Guard bowl for a benchtop centrifuge, 10,000 a year. It catches leaks from six tubes above mains electrics and drains them below.

Millimetres; heights from the bench, radii from the vertical motor axis, x right, y rearward.

- **Housing:** four downward bosses for 4.2 tapping screws at height 92, radius 119, 45° and every 90° on. Between them walls leave radius 110.6. A drip lip, outer radius 107.1, hangs into the bowl to height 85.
- **Spinning parts:** radius 102.2 at height 65, height 60 at radius 97. Keep 5 clear.
- **Motor:** 45 diameter, top at 108.5; stop its sway after 2.
- **Electrics:** below the bowl, up to height 51. In front of it a control board, from y −113 forward, up to height 70. A 25 round switch at y −57, height 48, reaches from the right to x 97.
- **Outlet:** 15 hole in the base at x −41.5, y −89.1, free above; end below height 13.
- **Exposure:** samples, water, 70% ethanol. Must not feed a flame.

Liquid has to leave without crossing a joint above the electrics, so bowl, neck and spout are one moulding. PP stands samples, water and ethanol; the V0 grade resists flame.

The floor falls outward at 20 degrees to a gutter at about 98 mm radius, above the base's hole. The spout ends 8 mm above the bench, 5 mm below the base. The gutter's 12 mm outer round clears the switch, which a square corner would hit, and its inner face stays over 5 mm from the spinning parts.

The neck keeps the bowl's liquid off the motor and stops its sway. Its bore is 49 mm at the top: (49 − 45) / 2 = 2 mm all round.

The 2 mm wall leaves 1.2 mm round the drip lip. Four ears with 5 mm holes take the screws from below.

Neck, spout and outer wall all taper along the axis, so a two-part mould opens without slides.

The part in CadQuery (millimetres):

```python
"""Spill tray."""

from math import cos, radians, sin, tan
import cadquery as cq

DRAFT = 1
COVER_CLEAR = 5
MOTOR_D = 45
TRAY_Z, TRAY_TOP, TRAY_T, TRAY_R, TRAY_ROUND, TRAY_FALL = 52, 92, 2, 110.3, 12, 20
GUTTER_R = TRAY_R - TRAY_ROUND
NECK_Z, SWAY = 100, 2  # its neck stops the swaying motor before anything that spins can touch
EAR_R, EAR_W, EARS = 119, 14, 4
DRAIN_TURN, DRAIN_D, DRAIN_Z = 245, 10, 8  # the spout ends below the base


def lean(height, angle=DRAFT):
    return height * tan(radians(angle))


def near(point):
    return cq.selectors.NearestToPointSelector((*point, 0))


def polar(radius, angle):
    return radius * cos(radians(angle)), radius * sin(radians(angle))


TRAY_SCREWS, DRAIN = [polar(EAR_R, 45 + 360 / EARS * k) for k in range(EARS)], polar(GUTTER_R, DRAIN_TURN)


def tray_room(inset):
    """All that the tray's dry face holds, less an even skin."""
    def floor(r):
        return r, TRAY_Z + TRAY_ROUND - (TRAY_ROUND - inset) / cos(radians(TRAY_FALL)) + lean(GUTTER_R - r, TRAY_FALL)

    neck, rim = MOTOR_D / 2 + SWAY + inset, TRAY_R - inset
    knee, gutter = floor(neck + 1), floor(rim - lean(TRAY_TOP - floor(rim)[1], DRAFT / 2))
    section = (
        cq.Sketch()
        .polygon([
            (neck, NECK_Z), knee, gutter, (rim, TRAY_TOP), (GUTTER_R, TRAY_TOP), (MOTOR_D, NECK_Z), (neck, NECK_Z),
        ])
        .vertices(near(knee) + near(gutter))
        .fillet(TRAY_ROUND - inset)
    )
    return cq.Workplane("XZ").placeSketch(section).revolve(360, (0, 0, 0), (0, 1, 0))


def drain(inset):
    r, high = DRAIN_D / 2 + TRAY_T - inset, TRAY_Z + TRAY_ROUND / 2 - DRAIN_Z
    spout = cq.Solid.makeCone(r - lean(high, 0.6), r, high, pnt=cq.Vector(*DRAIN, DRAIN_Z))
    return cq.Workplane(obj=spout)


tray = (
    cq.Workplane("XY", origin=(0, 0, TRAY_TOP))
    .polarArray(EAR_R - EAR_W / 2, 45, 360, EARS)
    .slot2D(2 * EAR_W, EAR_W)
    .extrude(-TRAY_T)
    .pushPoints(TRAY_SCREWS)
    .circle(COVER_CLEAR / 2)
    .cutBlind(-TRAY_T)
    .union(tray_room(0))
    .union(drain(0))
    .cut(tray_room(TRAY_T))
    .cut(drain(TRAY_T))
)

result = tray
```
